Please design the tub that holds the goods in a hospital courier robot. It takes 10 kg, including a box 180 wide, 150 high and 200 deep, and must hold spills and wipe clean.

Datum: robot axis and floor, y rearward. The tub hangs under a plate at z = 845, with M4 threads at x = ±144 and y = -80, -10 and 80. Below, two 12 mm foam pads lie on a plate at z = 556 and should be squeezed to 9. In front, a flat wall's rear face is at y = -97 and its top edge at z = 838; the tub is sealed to it around an opening 202 wide and 176 high, with 10 mm corners, centred at z = 739.

Frame posts limit the width to x = ±155, and a bracket at y = 168 limits the rim at the rear. Below it the back of a button, 20 mm across at x = 0 and z = 785, reaches y = 160. Yearly need: 200.

A seamless tub is the simplest way to hold a spill. At 200 a year I thermoform it from ABS to an average wall of 3 mm, and rout the rim and opening. The draw is deep: a sheet held in a 400 × 360 mm frame grows to 2.7 times its area, so it must start at about 8 mm; a 3 mm sheet would end near 1 mm. Over a plug the floor stays thickest and the walls thin toward the rim, so the hot sheet is first blown into a bubble, which evens them out. Where the rim is still over 3 mm, it is milled to that from below.

Its underside is at z = 565, so the pads carry the load at their 9 mm height and the rim only locates the tub. Inside, the floor is about 240 × 230 mm and lies 83 mm below the opening, which leaves room for the box and a deep basin for liquid.

The front stays upright to meet the flat wall with a 0.4 mm glue gap. The sides spread by 10 mm each toward the top and the back by 20 mm. Tipping the plug shares that rear draft with the front, so the part still releases.

Large rear corners, 52 mm inside at the floor and 67 mm at the mouth, are easy to wipe. The rim reaches x = ±153 and y = 166, inside the posts and bracket, and has 5 mm holes for the M4 screws. In front it passes 4 mm above the wall, and the tub's back clears the button by 3 mm.

The part in build123d (millimetres):

```python
"""Bay liner."""

from functools import cache
from build123d import *

WALL = 3  # of the tub and its rim
CROWN_Z = 960
TOP_Z = 845
THROAT_Y = -100
LINER_Z, LINER_FRONT, LINER_FLANGE = 565, THROAT_Y + WALL + 0.4, 153  # a 0.4 glue gap behind the flat wall
LINER_MOUTH, LINER_FLOOR = (133, 160, 22, 70), (123, 140, 12, 55)  # half width, back, front and rear corner radius
HATCH_W = 202
HATCH_H = 176
HATCH_R = 10
HATCH_Z = 739
CLEAR = {3: 3.4, 4: 4.5, 5: 5.5, 6: 6.6}  # ISO 273 medium
UP = (Align.CENTER, Align.CENTER, Align.MIN)
CUT = Mode.SUBTRACT


def four(x, y, at=(0, 0)):
    return [(at[0] + i * x, at[1] + j * y) for j in (-1, 1) for i in (1, -1)]


def pair(x, y):
    return [(x, y), (-x, y)]


def outline(corners, plane=Plane.XY):
    """A polygon of (u, v, corner radius)."""
    with BuildSketch() as sketch:
        with BuildLine():
            Polyline(*[c[:2] for c in corners], close=True)
        make_face()
        for u, v, r in corners:
            if r:
                fillet(sketch.vertices().sort_by_distance((u, v))[0], r)
    face = sketch.face()
    return plane * (face if face.normal_at().Z > 0 else -face)


def mirrored(corners):
    return [*corners, *[(-u, v, r) for u, v, r in reversed(corners)]]


def rod(d, z0, z1, points=((0, 0),), plane=Plane.XY, mode=Mode.ADD):
    """Round bosses from z0 to z1 over a plane, in the part that is being built."""
    with Locations(*[plane.location * Pos(u, v, z0) for u, v in points]):
        Cylinder(d / 2, z1 - z0, align=UP, mode=mode)


def holes(d, z0, z1, points=((0, 0),), plane=Plane.XY):
    rod(d, z0, z1, points, plane, CUT)


def block(w, l, z0, z1, points=((0, 0),), r=0, plane=Plane.XY, mode=Mode.ADD, taper=0):
    """Pads (or pockets) of w by l with corner radius r, in the part that is being built."""
    with BuildSketch(plane.offset(z0)) as sketch:
        with Locations(*points):
            RectangleRounded(w, l, r) if r else Rectangle(w, l)
    extrude(sketch.sketch, z1 - z0, dir=plane.z_dir, taper=taper, mode=mode)


LINER_BOLTS = four(LINER_FLANGE - 9, 80) + pair(LINER_FLANGE - 9, -10)


@cache
def liner_skin(inset):
    """The tub, with an upright front for the seal, under a wide rim."""
    def section(z, half, back, front_r, rear_r):
        return outline(mirrored([(half - inset, LINER_FRONT + inset, front_r - inset), (half - inset, back - inset, rear_r - inset)]), Plane.XY.offset(z))

    rim = TOP_Z - WALL + inset
    with BuildPart() as part:
        loft([section(LINER_Z + inset, *LINER_FLOOR), section(rim, *LINER_MOUTH)], ruled=True)
        block(400, 400, rim, TOP_Z + 10)
        fillet(faces().filter_by(Plane.XY).sort_by(Axis.Z)[1].inner_wires()[0].edges(), WALL + inset)
        fillet(edges().group_by(Axis.Z)[0], 10 - inset)
    return part.part


def liner_rim():
    return outline(mirrored([(LINER_FLANGE, LINER_FRONT - 4, 10), (LINER_FLANGE, LINER_MOUTH[1] + 6, 80)]))


def hatch(grow=0):
    x, z, r = HATCH_W / 2 + grow, HATCH_H / 2 + grow, HATCH_R + grow
    return outline(mirrored([(x, -z, r), (x, z, r)]))


with BuildPart() as part:
    add(liner_skin(0))
    add(liner_skin(WALL), mode=CUT)
    extrude(liner_rim(), CROWN_Z, mode=Mode.INTERSECT)
    extrude(Pos(0, 0, HATCH_Z) * (Plane.XZ * hatch()), 200, mode=CUT)
    holes(CLEAR[4] + 0.5, TOP_Z - WALL, TOP_Z, LINER_BOLTS)

result = part.part
```
